- Carries the whole lifting unit of a robot, which comes off with it; 300 yearly. Datum: robot's middle; x across, y rearward, mm.
- Robot's top frame below: opening 296 × 368; M6 threads (±143,±80), on tongues 16 wide that reach in to x ±135, and (±143,±205); 8 mm pins (115,205), (−115,−205). The cover round it leaves 330 × 460.
- Bearing blocks: M6 at (±94,±109.7), (±94,±173.7), sliding ±2 along y. Up to 1.1 kN down each; chains pull each pair inward with 1.3 kN. Jack lugs, tabs 10 × 6: (±94,±97).
- Fixed M6: (−94,±32), (−48,±27).
- Guide columns (±114,±66): three M4 from below on a 36 mm circle, one toward +y. A 28 mm tube stands inside; a 24 mm washer passes down.
- M4 from above: (±35,±220), (±143,±221), (±74,−187), (±74,−45), (78,82), (−34,82), (±31,−202.5).
- Fuses and boards below, x ±75, y −181 to −57, must be reachable. Cable grommet, 16 mm: (−135,−10).

Everything in the lift bolts to one plane, so the base is a flat plate of 5 mm S235, laser cut. At 328 × 458 mm it overlaps the frame's opening on all sides and leaves 1 mm to the cover. The bearing blocks' load comes down at the shafts, 42 mm inside the opening's front and rear edges and 54 mm inside its sides, and the plate carries it to the frame in bending over that way.

One pin enters a round 8.05 mm hole. The other enters a slot that points at the first, so the pins fix place and angle without fighting over their distance.

The block screws pass through slots with 4 mm of travel. The jack lugs are welded into their own openings; their bolts push the blocks outward against the chains.

Under each column a 26 mm hole lets the 24 mm washer pass and leaves a 1 mm ledge for the 28 mm tube. A 156 × 128 mm window opens onto fuses and boards. The small units screw into M4 threads in the plate. It is zinc plated after welding.

CAD program (build123d, mm):

```python
"""Lift base. x and y start at the robot's middle, z at the floor: the plate lies at z = 193 to 198."""

import math
from build123d import *

CAP_FOOT_SCREW = (35, 220)
PANEL_SCREW = (143, 221)
DECK_GROMMET = (-135, -10)
PLATE = 5
FRAME_TOP = 187
TOP_T = 6
TAB_PLAY = 0.2
MODULE_BOLT_X, MODULE_BOLT_Y, MODULE_DOWEL = 143, (80, 205), (115, 205)  # face for top modules
DOWEL_SLIP = 8.05
DOWEL_SLOT = (12, 8.2)  # the module's second dowel lies in a slot that points at the first
SERVICE_Y, SERVICE_WINDOW = -116, (156, 128)  # both boards lie under the service window
SHIELD_SCREW = (74, 71)
GROMMET_D = 16
LEAD_IN = 0.5
LIFT_BASE_W, LIFT_BASE_L = 164, 229
SHAFT_Y = 141.7
BEARING_X = 86
PILLOW_T = 16
PILLOW_SCREW = 32
PILLOW_SLIDE = 4
JACK_LUG = (16, 18, 6)
JACK_TAB = 10
JACK_Y = 97
GEARBOX_X = -42
MOUNT_T = 12
MOUNT_SCREW = 27
COLUMN_AT = (114, 66)
COLUMN_CIRCLE = 36
BUSHING_D = 28
BOX_EAR = 56
LIFT_SERVO_AT = (22, 82)
USB_HUB_Y = -202.5
USB_HUB_EAR = 31


def sin(angle):
    return math.sin(math.radians(angle))


def cos(angle):
    return math.cos(math.radians(angle))


MODULE_Z = FRAME_TOP + TOP_T
LIFT_Z = MODULE_Z + PLATE
CLEAR = {3: 3.4, 4: 4.5, 5: 5.5, 6: 6.6, 8: 9, 12: 13}  # clearance holes by thread
ENDS = (-1, 1)  # front, rear


def pair(u, v):
    return [(u, v), (-u, v)]


def four(u, v):
    return pair(u, -v) + pair(u, v)


def ring(d, count, start=0):
    return [(d / 2 * cos(start + 360 * k / count), d / 2 * sin(start + 360 * k / count)) for k in range(count)]


def around(centre, points):
    return [(centre[0] + u, centre[1] + v) for u, v in points]


MODULE_BOLTS = [p for y in MODULE_BOLT_Y for p in four(MODULE_BOLT_X, y)]
MODULE_DOWELS = [MODULE_DOWEL, (-MODULE_DOWEL[0], -MODULE_DOWEL[1])]
COLUMNS = four(*COLUMN_AT)
COLUMN_SCREWS = ring(COLUMN_CIRCLE, 3, 90)
PILLOWS = four(BEARING_X + PILLOW_T / 2, SHAFT_Y) + [(-BEARING_X - PILLOW_T / 2, 0)]  # the fifth steadies the pinion
FOOT_SCREWS = [(x, y + e * PILLOW_SCREW) for x, y in PILLOWS for e in ENDS]
PILLOW_SCREWS, STEADY_SCREWS = FOOT_SCREWS[:-2], FOOT_SCREWS[-2:]
MOUNT_SCREWS = [(GEARBOX_X - MOUNT_T / 2, e * MOUNT_SCREW) for e in ENDS]
JACKS = four(BEARING_X + PILLOW_T / 2, JACK_Y)
USB_HUB_SCREWS = pair(USB_HUB_EAR, USB_HUB_Y)
LIFT_SERVO_SCREWS = around(LIFT_SERVO_AT, pair(BOX_EAR, 0))
SHIELD_SCREWS = around((0, SERVICE_Y), four(*SHIELD_SCREW))


def level(z):
    """Sketch in x and y; extrudes upward."""
    return Plane.XY.offset(z)


def discs(plane, points, d):
    with BuildSketch(plane, mode=Mode.PRIVATE) as circles:
        with Locations(*points):
            Circle(d / 2)
    return circles.sketch


def pads(plane, points, length, width, radius=0):
    with BuildSketch(plane, mode=Mode.PRIVATE) as rectangles:
        with Locations(*points):
            RectangleRounded(length, width, radius) if radius else Rectangle(length, width)
    return rectangles.sketch


def holes(plane, points, d, depth):
    """Holes that go in against the plane's normal."""
    extrude(discs(plane, points, d), amount=-depth, mode=Mode.SUBTRACT)


def windows(plane, points, length, width, depth, radius=0):
    extrude(pads(plane, points, length, width, radius), amount=-depth, mode=Mode.SUBTRACT)


def rims(body, *diameters):
    return [e for e in body.edges().filter_by(GeomType.CIRCLE) if any(abs(2 * e.radius - d) < 0.005 for d in diameters)]


top = level(LIFT_Z)
with BuildPart() as base:
    extrude(pads(level(MODULE_Z), [(0, 0)], 2 * LIFT_BASE_W, 2 * LIFT_BASE_L, 5), amount=PLATE)
    windows(top, [(0, SERVICE_Y)], *SERVICE_WINDOW, PLATE, 10)
    holes(top, COLUMNS, BUSHING_D - 2, PLATE)
    holes(top, [p for column in COLUMNS for p in around(column, COLUMN_SCREWS)], CLEAR[4], PLATE)
    with BuildSketch(top):
        with Locations(*PILLOW_SCREWS):
            SlotCenterToCenter(PILLOW_SLIDE, CLEAR[6], rotation=90)
    extrude(amount=-PLATE, mode=Mode.SUBTRACT)
    windows(top, JACKS, JACK_TAB + TAB_PLAY, JACK_LUG[2] + TAB_PLAY, PLATE)
    holes(top, MODULE_BOLTS + MOUNT_SCREWS + STEADY_SCREWS, CLEAR[6], PLATE)
    holes(top, [DECK_GROMMET], GROMMET_D, PLATE)
    holes(top, MODULE_DOWELS[:1], DOWEL_SLIP, PLATE)
    chamfer([e for e in rims(base, DOWEL_SLIP) if e.center().Z < MODULE_Z + 0.1], 2 * LEAD_IN)
    with BuildSketch(top):
        with Locations(MODULE_DOWELS[1]):
            SlotOverall(*DOWEL_SLOT, rotation=math.degrees(math.atan2(MODULE_DOWEL[1], MODULE_DOWEL[0])))
    extrude(amount=-PLATE, mode=Mode.SUBTRACT)
    holes(top, four(*CAP_FOOT_SCREW) + four(*PANEL_SCREW) + SHIELD_SCREWS + LIFT_SERVO_SCREWS + USB_HUB_SCREWS, 4, PLATE)

result = base.part
```
